This crank turns an actuator's push into lift for a mower deck that hangs from its lower end. One works on each side; 1,200 a year in all.

Take the body pivot as datum, y forward and z up:
- body pivot: flanged bush, 26 mm outside, pressed in at (0, 0)
- deck pivot: the same bush at (-176.1, -123.3)
- tie rod's pin sleeve, 14 mm, at (-48, 62)
- actuator's pin sleeve, 16 mm, at (-26, 67); it must slide through freely
- cross tube to the other side's crank, 22 mm, at (8, 114)

The actuator can push 1,500 N on a lever of up to 72 mm; assume all of it leaves through the deck pivot. On a side slope the deck also pushes there with 120 N along the pivot's axis, if play leaves one side's cranks to take it all. The crank swings 42 degrees, in wet grass and dust.

All five connections have parallel axes, so one flat plate can join them: S235, 8 mm, laser-cut. Only the two bush holes need accuracy for their press fit, and they are reamed to 26 mm.

The outline is drawn round the holes. It leaves 13 mm of metal round the body pivot and 10 mm round the deck pivot, and a hollow of 22 mm radius leads from the arm into the head.

The full push gives 1,500 N × 72 mm = 108 N·m. Across the body pivot the plate is at least 74 mm wide: 26 mm to the outer edge and 48 mm to the hollow. Even 52 mm of it, less the 26 mm hole, has about 3,150 mm³, so 34 MPa at most. Sideways, 120 N at 215 mm bends the full net section flat, 48 mm wide and about 512 mm³, so 50 MPa, and at most 84 MPa together with the push. At 4 mm the side load would give 200 MPa and the push up to 68 MPa, which together could pass the 235 MPa yield of S235. Stiffness justifies the thickness too: the arm is about 47 mm wide beside the hollow, and at 4 mm the side load would push the deck pivot about 7.5 mm sideways, against 0.9 mm at 8 mm.

The actuator's sleeve has 0.3 mm of play in its hole, the tie rod's 0.4 mm, and the cross tube 0.3 mm for welding.

The part in build123d (millimetres):

```python
"""Front crank."""

import math
from build123d import *

ARM, ARM_ANGLE = 215, 35
ARM_TIP = (-ARM * math.cos(math.radians(ARM_ANGLE)), -ARM * math.sin(math.radians(ARM_ANGLE)))
ROD_PIN, TIE_PIN, CROSS_AT = (-26, 67), (-48, 62), (8, 114)  # from the pivot
CRANK_T = 8
CROSS_D = 22
BUSH_D = 26
ROD_COLLAR = 16
SLEEVE_PLAY = 0.3
CLEVIS_SLEEVE = 14


def polar(r, angle, about=(0, 0)):
    return about[0] + r * math.cos(math.radians(angle)), about[1] + r * math.sin(math.radians(angle))


def wrapped(*circles):
    """The outline of tangents round circles (u, v, r), taken anticlockwise; a negative radius is a hollow."""
    runs = []
    for (u, v, r), (u2, v2, r2) in zip(circles, circles[1:] + circles[:1]):
        out = math.degrees(math.atan2(v2 - v, u2 - u) - math.acos((r - r2) / math.hypot(u2 - u, v2 - v)))
        runs.append((polar(r, out, (u, v)), polar(r2, out, (u2, v2)), polar(1, out + 90)))
    with BuildSketch() as shape:
        with BuildLine():
            for (start, end, way), (after, _, _) in zip(runs, runs[1:] + runs[:1]):
                Line(start, end)
                TangentArc(end, after, tangent=way)
        make_face()
    return shape.sketch


def holes(points, d):
    """In a sketch: round holes."""
    with Locations(*points):
        Circle(d / 2, mode=Mode.SUBTRACT)


def flat(sketch, t, plane=Plane.YZ):
    """A flat plate, half its thickness to either side of the plane."""
    with BuildPart() as plate:
        extrude(plane * sketch, amount=t / 2, both=True)
    return plate.part


def crank(*upper):
    """A bell crank about its pivot: the lift arm, and what stands above the pivot."""
    with BuildSketch() as shape:
        add(wrapped((*ARM_TIP, 23), (0, 0, 26), *upper, (-70, 4, -22)))
        holes([(0, 0), ARM_TIP], BUSH_D)
        holes([TIE_PIN], CLEVIS_SLEEVE + 0.4)
    return shape.sketch


with BuildSketch() as plate:
    add(crank((*CROSS_AT, 19), (*TIE_PIN, 14)))
    holes([CROSS_AT], CROSS_D + 0.3)
    holes([ROD_PIN], ROD_COLLAR + SLEEVE_PLAY)

result = flat(plate.sketch, CRANK_T)
```
